Pupils change the cells of a small robot without tools, and this piece keeps the 110 g cell holder from sliding out at the rear. It passes from the right through slots in two walls, whose inner faces lie 24.8 mm and outer faces 33.3 mm either side of the middle; both slots are 5.0 mm wide and share one floor level, the right one 12.4 mm high and the left one 10.8 mm. It must stop by itself when home, stay put when the robot is shaken, and come out again under a child's finger pushing on the left end with no more than about 15 N; 400 are needed a year.

A loose pin would fall out and a screw would need a tool, so the bar carries its own spring catch. It is 4.4 × 12 mm and 77 mm long, so 5 mm stands out of each wall for a finger. A 1.6 mm step at the top meets the lower left slot and stops it.

The catch is a leaf along the lower edge, 27 mm long and 3 mm thick, with a 1.2 mm detent behind the right wall. Pressing it flat takes 3 × 3000 × 9.9 × 1.2 / 24³ = 7.7 N at 0.9% strain, which PLA bears.

Both flanks slope, 20° going in and 30° coming out, so an end push of about 10 N frees it. Printed on its broad face, the leaf bends along its layers and not across them.

CAD program (CadQuery, mm):

```python
"""Battery bar. Slides in from the right behind the cell holder, up to a shoulder at the left wall, and a sprung detent clicks in behind the right wall.
Both flanks of the detent slope: a push of about 10 N on the bar's left end frees it, with no tool.
X is the robot's left, x = 0 the middle between the walls; z = 0 is the floor of the slots."""

import math
import cadquery as cq

WINDOW_GAP = 0.3  # between the shoulder and the left wall
BRACKET_X = (24.8, 37.9)
BOX_INSIDE = BRACKET_X[0]
BAR_L = 77.0
BAR_T = 4.4
BAR_H = 12.0
BAR_LEAF_L, BAR_LEAF_T, BAR_SLIT, BAR_STEP = 27.0, 3.0, 1.5, 1.6
DETENT_H, DETENT_FLAT, DETENT_IN, DETENT_OUT = 1.2, 0.8, 20, 30  # the bar's detent, and the angles of its two flanks

tip, slit_z = -BOX_INSIDE - 0.5, (BAR_LEAF_T, BAR_LEAF_T + BAR_SLIT)
crest = -BOX_INSIDE + DETENT_H / math.tan(math.radians(DETENT_OUT))
foot = crest + DETENT_FLAT + DETENT_H / math.tan(math.radians(DETENT_IN))
shoulder = BOX_INSIDE - WINDOW_GAP

bar = (
    cq.Workplane("XZ")
    .polyline([
        (-BAR_L / 2, 0),
        (BAR_L / 2, 0),
        (BAR_L / 2, BAR_H - BAR_STEP),
        (shoulder, BAR_H - BAR_STEP),
        (shoulder, BAR_H),
        (-BAR_L / 2, BAR_H),
    ])
    .close()
    .extrude(BAR_T / 2, both=True)
    .faces("<X or >X")
    .edges()
    .chamfer(0.5)
)

# The leaf lies along the lower edge, away from the pins of the circuit board above the bar
slit = (
    cq.Workplane("XZ")
    .polyline([
        (tip - BAR_SLIT, -1),
        (tip, -1),
        (tip, slit_z[0]),
        (tip + BAR_LEAF_L, slit_z[0]),
        (tip + BAR_LEAF_L, slit_z[1]),
        (tip - BAR_SLIT, slit_z[1]),
    ])
    .close()
    .extrude(BAR_T, both=True)
)
detent = (
    cq.Workplane("XZ")
    .polyline([(-BOX_INSIDE, 0), (crest, -DETENT_H), (crest + DETENT_FLAT, -DETENT_H), (foot, 0)])
    .close()
    .extrude(BAR_T / 2, both=True)
)

result = bar.cut(slit).union(detent)
```
